- Gathers the light of a small LED into a forward beam and takes up the lamp's heat.
- Datum: its rear face, on the torch's axis.
- Lamp: a flat plate, 20 in diameter, pressed against the rear face. Its dome is 7.6 in diameter and stands 3.5 forward of that face. It gives off up to 0.3 W.
- Housing: 30.4 bore; up to 18 mm of length is free.
- Lens: 30 in diameter, pressed against the front. The housing's opening in front of it is 27.
- A collar clamps the whole stack lengthwise.
- One part a year.

Light and heat point to one solid metal piece, and a single round part is quickest to turn from bar. Aluminium 6061 conducts well and can be cut bright.

The outside is 30 mm, so it centres in the 30.4 mm bore with 0.2 mm a side. It is 16 mm long. The throat is 8 mm, which clears the lamp's dome by 0.2 mm all round. After 1 mm of straight throat, a plain cone opens to 27 mm, the width of the housing's opening, so none of it is hidden from the front. A cone at 32° to the axis throws a wider beam than a parabola, but needs only a straight cut.

A 1.5 mm ring remains at the front to press on the lens. The piece weighs about 20 g, so 0.3 W warms it by only about 1 K a minute before any heat leaves.

The model, in OpenSCAD:

```openscad
// Reflector.

$fn = 96;

LENS_D = 30;
REFLECTOR_L = 16;
REFLECTOR_MOUTH = 27;
REFLECTOR_THROAT = 8;

// also the lamp's heat sink
module reflector() {
    rotate_extrude()
        polygon([
            [REFLECTOR_THROAT / 2, 0],
            [LENS_D / 2, 0],
            [LENS_D / 2, REFLECTOR_L],
            [REFLECTOR_MOUTH / 2, REFLECTOR_L],
            [REFLECTOR_THROAT / 2, 1]
        ]);
}

reflector();
```
